Every tool on this robot bolts to this part. Datum: tool face at z = 0, the robot behind it at negative z.

In front it must offer ISO 9409-1-50-4-M6: four M6 threads on 50 mm, a 6 mm pin hole at (0, 25), a 31.5 mm recess and a 63 mm register.

Behind, it sits on a hub whose face is at z = -32, with a 60 mm centring bore 2 mm deep and twelve M3 threads on 85 mm. The hub is 94 mm across. Inside that bore eight M3 screw heads on a 46 mm circle stand up to z = -31.

Two M8 x 0.5 panel sockets, 14 mm long behind their seats, point outward at -55° and -125°, at z = -19.5. Their wires come through the hub's middle and need tying down.

Load: 5 kg held 170 mm ahead, up to 78 N in fast moves, and 12 N m about the axis. 1,500 a year.

Bending is greatest at the hub's face, 32 mm behind the tool face: 78 N × 0.202 m = 16 N m, which is little for a body this wide. The shape follows from threads and wiring. The centring fits are round and share one axis, so it is turned from 6061-T6 bar, then drilled and anodised.

A 5 mm rim of 94 mm diameter takes the twelve screws from the front. From there a cone narrows from 76 mm to the 63 mm register, which leaves room for their heads. A 59.97 mm spigot, 1.5 mm long, centres it in the hub.

The back is hollow. A 54 mm pocket clears the hub's screw heads by 2 mm in depth and 1.25 mm at the side, and a 38 mm one goes on to an 8 mm floor. The wall round it is thick enough for M6 threads 10 mm deep. The sockets seat on spot faces at 33 mm radius, so their 14 mm bodies end level with the pocket's wall. An M3 thread in the floor holds the cable tie.

CAD program (FreeCAD, mm):

```python
"""Tool flange."""

import math
import FreeCAD as App
import Part
from FreeCAD import Vector


def polar(r, degrees, z=0):
    return Vector(r * math.cos(math.radians(degrees)), r * math.sin(math.radians(degrees)), z)


def ring(count, circle, start=0, z=0):
    """The spots of a circle of screws."""
    return [polar(circle / 2, start + 360 * k / count, z) for k in range(count)]


PITCH = {2.5: 0.45, 3: 0.5, 4: 0.7, 5: 0.8, 6: 1, 8: 0.5, 10: 1.5}  # M8 is the sockets' fine thread
CLEAR = {2.5: 2.9, 3: 3.4, 4: 4.5, 5: 5.5, 6: 6.6, 8: 9, 10: 11}
PLAY = 0.03  # a spigot is this much under its bore
LEAD = 0.5  # lead-in chamfers
SPIGOT = 1.5
MOUNT_REACH = 7
ISO_RECESS, ISO_REGISTER, ISO_DEPTH = 31.5, 63, 6
ISO_SCREWS, ISO_PIN = ring(4, 50, 45), Vector(0, 25, 0)
FLANGE_D, FLANGE_BACK, FLANGE_RIM, FLANGE_SPIGOT, FLANGE_FLOOR = 94, -32, 5, 60, -14
FLANGE_SCREWS = ring(12, 85, 15, FLANGE_BACK)
FLANGE_TIE = Vector(-MOUNT_REACH, 3, FLANGE_FLOOR)
TOOL_SOCKETS = (-55, -125)
UP, DOWN = Vector(0, 0, 1), Vector(0, 0, -1)


def turned(points):
    """The solid that a half section of (radius, z) sweeps about the z axis."""
    corners = [Vector(r, 0, z) for r, z in points]
    face = Part.Face(Part.makePolygon(corners + corners[:1]))
    return face.revolve(Vector(0, 0, 0), UP, 360)


def pilot_drill(d, depth, kind):
    """Diameter and full depth of the drill that goes first."""
    if kind == "tap":
        return d - PITCH[d], depth + 2 * PITCH[d]
    return (d - 0.2, depth + 1) if kind == "ream" else (d, depth)


def drill(spots, out, d, depth, kind="drill", counterbore=()):
    """The tools for like holes; out points out of the metal. kind: drill, tap or ream."""
    pilot, full = pilot_drill(d, depth, kind)
    r = d / 2
    mouth = [(r, 0)]
    if counterbore:
        wide, deep = counterbore
        mouth = [(wide / 2, 0), (wide / 2, -deep), (r, -deep)]
    under = [(pilot / 2, -depth), (pilot / 2, -full)] if kind != "drill" else []
    tip = (0, -full - pilot / 2 * math.tan(math.radians(20)))
    tool = turned([(0, 0), *mouth, (r, -depth), *under, tip])
    turn = App.Rotation(UP, out)
    return [tool.transformed(App.Placement(spot, turn).toMatrix()) for spot in spots]


RIM_FACE = FLANGE_BACK + FLANGE_RIM
SPIGOT_R = (FLANGE_SPIGOT - PLAY) / 2
SPIGOT_END = FLANGE_BACK - SPIGOT

section = [
    (0, FLANGE_FLOOR),
    (19, FLANGE_FLOOR),
    (19, FLANGE_BACK + 3),
    (27, FLANGE_BACK + 3),
    (27, SPIGOT_END),
    (SPIGOT_R - LEAD, SPIGOT_END),
    (SPIGOT_R, SPIGOT_END + LEAD),
    (SPIGOT_R, FLANGE_BACK),
    (FLANGE_D / 2 - LEAD, FLANGE_BACK),
    (FLANGE_D / 2, FLANGE_BACK + LEAD),
    (FLANGE_D / 2, RIM_FACE - 1),
    (FLANGE_D / 2 - 1, RIM_FACE),
    (38, RIM_FACE),
    (ISO_REGISTER / 2, -ISO_DEPTH),
    (ISO_REGISTER / 2, -LEAD),
    (ISO_REGISTER / 2 - LEAD, 0),
    (ISO_RECESS / 2 + LEAD, 0),
    (ISO_RECESS / 2, -LEAD),
    (ISO_RECESS / 2, -ISO_DEPTH),
    (0, -ISO_DEPTH),
]

holes = drill(ISO_SCREWS, UP, 6, 10, "tap")
holes += drill([ISO_PIN], UP, 6, 6, "ream")
holes += drill(FLANGE_SCREWS, DOWN, CLEAR[3], FLANGE_RIM + 0.5)
holes += drill([FLANGE_TIE], DOWN, 3, 5, "tap")
for a in TOOL_SOCKETS:
    holes += drill([polar(33 + 5, a, -19.5)], polar(1, a), 8, 21, "tap", (11, 5))

result = turned(section).cut(holes)
Part.show(result)
```
